When a breaker opens under fault, its arc has to be drawn up into a stack of plates and chopped into short pieces. Each pole has 19 of these plates at 4 mm pitch between two insulating cheeks 78.6 mm apart. The cheeks are 3 mm thick, with slots 1.6 mm wide from 47.4 to 72.6 mm above the chute's ledge. Plates may fill the height from 0 to 106 mm above that ledge. On the centreline below stand the fixed contact's block, 32 mm wide and up to 15.4 mm high with its screws, and an 8 mm wide moving contact reaching about 23 mm. The front arc runner's foot, 14 mm wide, also runs under the first four plates, 26 to 27.5 mm above the ledge. The plates must straddle all three. They see arc heat for a few milliseconds. That makes 17,100 plates a year.

The plate has to be magnetic, so that it pulls the arc upward; S235 sheet does that. At 1.5 mm thick and 4 mm pitch it leaves 2.5 mm gaps for the arc pieces.

It fills the width between the cheeks, 78.6 mm, and is 84 mm high. Two 3 mm tabs, 24 mm high, sit in the cheeks' slots and end flush outside. From below, a notch 46 mm wide rises straight for 15 mm, which clears the 32 mm block by 7 mm a side. It then narrows, passing the runner's foot with 6 mm a side, to a 6 mm slot that ends 44 mm up. The two legs, 16.3 mm wide, reach down beside the contacts, and the taper leads the arc into the slot.

The blank is flat, so 17,100 a year could justify a stamping die. I start with laser cutting, because arc tests may still change the notch.

CAD program (CadQuery, mm):

```python
"""Splitter. Its legs reach down beside the arcing contacts, and draw the arc up into its notch.
Heights count from the breaker's datum; the chute's ledge lies at z = 262."""

import cadquery as cq

CHEEK_X = 39.3
SPLITTER_T, SPLITTER_Z, SPLITTER_NOTCH, SPLITTER_TAB = 1.5, (264, 348), [(23, 264), (23, 279), (3, 300), (3, 308)], (310, 334)


def chute_plate(low):
    """A plate between the cheeks from this height up, with its two tabs; its front is y = 0."""
    plate = cq.Workplane("XY", origin=(0, 0, low)).box(
        2 * CHEEK_X, SPLITTER_T, SPLITTER_Z[1] - low, centered=(True, False, False)
    )
    tabs = cq.Workplane("XY", origin=(0, 0, SPLITTER_TAB[0])).box(
        2 * (CHEEK_X + 3), SPLITTER_T, SPLITTER_TAB[1] - SPLITTER_TAB[0], centered=(True, False, False)
    )
    return plate.union(tabs)


notch = (
    cq.Workplane("XZ")
    .polyline(SPLITTER_NOTCH + [(-x, z) for x, z in SPLITTER_NOTCH[::-1]])
    .close()
    .extrude(-SPLITTER_T)
)

result = chute_plate(SPLITTER_Z[0]).cut(notch)
```
